A stiff flat cable stack leaves the underside of a moving box and rolls over into a loop. It tends to spring upward where it leaves; this piece keeps it down. Datum: the box wall's outer face, and the underside of the box's floor as height 0.

- Stack: 90 mm wide, 24 mm thick, upper face at -18.5 mm, running straight out from the wall
- The loop has a radius of 92 mm, and its crown lies 6 mm higher than the clamped stack. Over a stroke the crown moves between 43 and 268 mm out from the wall
- The stack is clamped to the same box, which moves at up to 1 m/s. It flexes against this piece at every stroke but hardly slides along it, and must not be cut or scraped
- M4 threads in the wall at height -5.5 mm, at the stack's middle and 35 mm either side
- Clean room; one for each of 40 stages a year

The stack must be held from above and still be free to rise into its loop. So a flat shelf lies 0.5 mm over it for the first 100 mm, and then a nose bends up by 25 degrees. The nose's underside rises about 13 mm, more than the crown's 6 mm, and it curves at a 13 mm radius there, which gives the cable no edge to bend over. At the end of the stroke where the crown comes within about 115 mm of the wall, the shelf presses the loop down by up to 5.5 mm. That takes its radius from 92 to about 89 mm, which the cable must allow.

The shelf is 110 mm wide, 10 mm more than the stack on each side. It is folded from 3 mm aluminium sheet, cut by laser. The back folds up against the wall and takes the three screws. Both sides fold up as well, 20 mm high at the wall and 14 mm at the front. They stiffen the shelf where it bends most, and turn the cut edges away from the cable. The nose has no such folds: it is 98 mm wide, so its cut sides lie only 4 mm outside the stack. A stack that strays further than that would flex against a sharp edge, so the nose's edges are rounded to 0.5 mm, before anodising.

Matt anodising gives the rubbing face a hard skin.

The part in FreeCAD (millimetres):

```python
"""Cable shelf. Holds the cable loop down. y = 0 lies against the box's wall; z = 0 is the shelf's underside, 18 mm below the underside of the box's floor."""

import math
import FreeCAD as App
import Part
from FreeCAD import Vector

CLEAR = {3: 3.4, 4: 4.5, 5: 5.5, 6: 6.6, 8: 9, 10: 11}
SHELF_W = 110
SHELF_L = 100
SHELF_T = 3
NOSE_EDGE = 0.5  # radius on the nose's cut edges, made before anodising
SHELF_SCREWS = [(x, 12.5) for x in (-35, 0, 35)]


def block(x0, x1, y0, y1, z0, z1):
    return Part.makeBox(x1 - x0, y1 - y0, z1 - z0, Vector(x0, y0, z0))


def flange(start, out, width, angle, length, t, r):
    """Bends a flange upward from the sheet's edge, which runs from start along the vector width.
    out: the direction in which it leaves the sheet; length: its straight length; r: its inner radius."""
    up = Vector(0, 0, 1)
    centre = start + up * (t + r)

    def at(radius, degrees, along=0):
        a = math.radians(degrees)
        return (centre + out * (radius * math.sin(a) + along * math.cos(a))
                + up * (along * math.sin(a) - radius * math.cos(a)))

    section = Part.Wire([
        Part.Arc(at(r + t, 0), at(r + t, angle / 2), at(r + t, angle)).toShape(),
        Part.LineSegment(at(r + t, angle), at(r + t, angle, length)).toShape(),
        Part.LineSegment(at(r + t, angle, length), at(r, angle, length)).toShape(),
        Part.LineSegment(at(r, angle, length), at(r, angle)).toShape(),
        Part.Arc(at(r, angle), at(r, angle / 2), at(r, 0)).toShape(),
        Part.LineSegment(at(r, 0), at(r + t, 0)).toShape(),
    ])
    return Part.Face(section).extrude(width)


t = SHELF_T
flat, root, side = SHELF_W / 2 - 2 * t, -2 * t, SHELF_L - 2 * t - 7
front = root - 4 - side  # where the side folds end

nose = block(-flat, flat, -SHELF_L, front, 0, t)
nose = nose.fuse(flange(Vector(-flat, -SHELF_L, 0), Vector(0, -1, 0), Vector(2 * flat, 0, 0), 25, 28, t, 10))
nose = nose.removeSplitter()
cut_edges = [  # round the nose's sides and tip
    e for e in nose.Edges
    if e.CenterOfMass.y < front - 1
    and (abs(abs(e.CenterOfMass.x) - flat) < 0.01 or e.CenterOfMass.y < -SHELF_L - 28)
]
nose = nose.makeFillet(NOSE_EDGE, cut_edges)  # before the rest is added, so that it ends at the folds

floor = block(-flat, flat, front, root, 0, t)
back = flange(Vector(-flat + 4, root, 0), Vector(0, 1, 0), Vector(2 * (flat - 4), 0, 0), 90, 15, t, t)

# The side folds are 8 high at the front and rise to 14 at the back
right = flange(Vector(flat, front, 0), Vector(1, 0, 0), Vector(0, side, 0), 90, 8, t, t)
x, z = flat + t, 2 * t
slope = Part.makePolygon([
    Vector(x, front, z + 8),
    Vector(x, front + side, z + 8),
    Vector(x, front + side, z + 14),
    Vector(x, front, z + 8),
])
right = right.fuse(Part.Face(slope).extrude(Vector(t, 0, 0))).removeSplitter()
left = right.mirror(Vector(0, 0, 0), Vector(1, 0, 0))

shelf = floor.multiFuse([nose, back, right, left]).removeSplitter()
for x, z in SHELF_SCREWS:
    shelf = shelf.cut(Part.makeCylinder(CLEAR[4] / 2, t, Vector(x, -t, z), Vector(0, 1, 0)))

result = shelf
Part.show(result)
```
